A spring holds each pair of forearm rods together on a delta robot. It pulls on a forked yoke that straddles the rod, and I need the pivot for that yoke. Datum is the rod's centre.

The rod's end piece is 12 across with a reamed 4.0 cross hole. On each side sits a plastic roller with a 4.0 bore, its outer face 9.3 from datum. The yoke's legs turn on the rollers between 7.2 and 9.1 from datum, through holes of 6.2. Rollers and legs must not slide off.

The pull is 79 N, or 145 N while someone spreads the rods. The yoke swings up to 50° either way at every pick. The pivot must come out with hand tools. Dry hall, 240 a year.

What matters is keeping the stack together without clamping it. The rollers' outer faces are 18.6 apart, so I leave 18.8 between head and clip groove, and everything stays free to turn.

The shank is 3.95, a slip fit in the 4.0 holes. At 145 N each leg pulls 72 N about 2.1 mm outside the rod, which gives 156 / 6.05 = 26 MPa, very little.

The head is 7 across, more than the yoke's 6.2 hole, so it retains the leg as well as the roller. At the other end a groove 3.2 across and 0.7 wide takes a standard retaining clip, which a screwdriver removes. It lies outside the loaded length.

303 stainless turns cleanly and needs no coating that would rub off. The pin is turned, grooved and parted off in one chucking.

CAD program (FreeCAD, mm):

```python
"""Spring pin."""

import FreeCAD as App
import Part
from FreeCAD import Vector

ROD_D = 12
PIN_D = 4
PIN_PLAY = 0.05
PIN_HEAD_D = 7
PIN_HEAD_T = 1.5
ROLLER_FLANGE_T = 1
ROLLER_PLAY = 0.1
CLIP_GROOVE_D = 3.2
CLIP_GROOVE_W = 0.7
PIN_TAIL = 1.5
YOKE_T = 1.9
ROLLER_Y = ROD_D / 2 + ROLLER_PLAY
YOKE_Y = ROLLER_Y + ROLLER_FLANGE_T + ROLLER_PLAY + YOKE_T
ROLLER_W = YOKE_Y + 2 * ROLLER_PLAY - ROLLER_Y
PIN_GRIP = 2 * (ROLLER_Y + ROLLER_W + ROLLER_PLAY)


def half_section(*points):
    """A profile of (radius, z) points, to be revolved about Z."""
    profile = [Vector(x, 0, z) for x, z in points]
    return Part.Face(Part.makePolygon(profile + profile[:1]))


r, half, groove = (PIN_D - PIN_PLAY) / 2, PIN_GRIP / 2, CLIP_GROOVE_D / 2
end = half + CLIP_GROOVE_W + PIN_TAIL
pin = half_section(
    (0, -half - PIN_HEAD_T), (PIN_HEAD_D / 2, -half - PIN_HEAD_T), (PIN_HEAD_D / 2, -half), (r, -half), (r, half), (groove, half),
    (groove, half + CLIP_GROOVE_W), (r, half + CLIP_GROOVE_W), (r, end - 0.4), (r - 0.4, end), (0, end)
).revolve(Vector(0, 0, 0), Vector(0, 0, 1), 360)

result = pin
Part.show(result)
```
